A power module loses 65 W day and night in a drive that stands in air of up to 40 °C. Its heat sink is also the frame of the drive. In mm from the middle of the module's seat:

- Module: base 33.8 × 44, 62.8 high over its lugs, with M4 screws 26.5 above and below the middle. It lies on 0.1 of grease.
- Back plate and chassis lie flat against the two sides, 66 apart, and close the air duct. M4 screws, 4 behind the seat's plane: 20 above and 50 below on the back plate's side, 24 above and 43 below on the chassis's.
- Room behind the seat: 46.3.
- Air rises from a grille 65.4 below to a fan shelf 69.2 above, at about 25 m³/h. The fan's bore is 57.
- The whole drive may weigh 1.5 kg.
- 50,000 a year.

Extruded 6063 gives long, thin fins in one pass; the bar is then sawn, and the module's seat is faced, because 0.1 mm of grease can't fill a hollow.

Twelve fins, 38 mm high and 118 mm long, form eleven gaps with 11 × 2 × 38 × 118 = 0.099 m². In still air at 5 W/m²K and a 50 K rise they would shed only 25 W, so the fan is needed. With it I estimate 0.4 K/W, which gives 40 + 65 × 0.4 = 66 °C, to be tested.

The sink ends 15 mm below the fan shelf, so that air from all gaps can gather to the round bore. The mass is about 1,240 mm² × 118 mm × 2.7 g/cm³ = 0.4 kg.

The base is 8 mm thick. It gives the module's screws 7 mm of thread and leaves 2 mm of metal on each side of the M4 threads in its edges. Inner fins narrow from 1.7 to 1.3 mm, as less heat flows toward their tips. The outer ones are flat outside for the neighbours.

CAD program (build123d, mm):

```python
"""Heat sink. Extruded along z; the origin is the middle of the module's seat."""

from build123d import *

ROOT = 0.5
SINK_X, SINK_TIP_X, SINK_BASE, SINK_WIDTH, SINK_ZS = -16, 30, 8, 66, (16, 134)
FINS, FIN_PITCH, FIN_ROOT, FIN_TIP, FIN_RADIUS = 12, 5.8, 1.7, 1.3, 1.2
SINK_Z = 80
REAR_SCREW_ZS = (30, 100)
FRONT_SCREW_ZS = (37, 104)
SINK_SCREW_DEPTH, SINK_DRILL_DEPTH, TAP_DRILL = 10, 12.5, 3.3
MODULE_PITCH = 53
M4 = 4
CUT = Mode.SUBTRACT
SIDES = (-1, 1)


def front(y):
    """The plane at y that looks forward; its coordinates are x and z."""
    return Plane.XZ.offset(-y)


def side(x):
    """The plane at x that looks to the right; its coordinates are y and z."""
    return Plane.YZ.offset(x)


def span(middle, size):
    return middle - size / 2, middle + size / 2


def discs(plane, diameter, places=((0, 0),)):
    """Sketch of like circles."""
    with BuildSketch(plane) as sketch:
        with Locations(*places):
            Circle(diameter / 2)
    return sketch.sketch


def sink_profile():
    """Sketch of the extrusion: the module's seat lies at x = 0."""
    height, half = SINK_TIP_X - SINK_X, SINK_WIDTH / 2
    with BuildSketch() as profile:
        Rectangle(SINK_BASE, SINK_WIDTH, align=(Align.MIN, Align.CENTER))
        with GridLocations(0, FIN_PITCH, 1, FINS):
            Polygon((SINK_BASE, -FIN_ROOT / 2), (height, -FIN_TIP / 2), (height, FIN_TIP / 2), (SINK_BASE, FIN_ROOT / 2), align=None)
        # The outer fins are flat outside, for the back plate and the chassis
        with Locations(*[(0, hand * (half - FIN_TIP / 2)) for hand in SIDES]):
            Rectangle(height, FIN_TIP, align=(Align.MIN, Align.CENTER))
        fillet(profile.vertices().group_by(Axis.X)[-1], ROOT)
        fillet([v for v in profile.vertices() if abs(v.X - SINK_BASE) < 0.01 and abs(v.Y) < half - 1], FIN_RADIUS)
    return profile.sketch


with BuildPart() as sink:
    for z in SINK_ZS:
        extrude(sink_profile(), z - SINK_Z)
    # M4 threads for the module, the chassis and the back plate
    for diameter, depth in ((M4, SINK_SCREW_DEPTH), (TAP_DRILL, SINK_DRILL_DEPTH)):
        extrude(discs(side(0), diameter, [(0, z) for z in span(0, MODULE_PITCH)]), depth, mode=CUT)
        for hand, zs in zip(SIDES, (FRONT_SCREW_ZS, REAR_SCREW_ZS)):
            extrude(discs(front(hand * SINK_WIDTH / 2), diameter, [(SINK_BASE / 2, z - SINK_Z) for z in zs]), hand * depth, mode=CUT)

result = sink.part
```
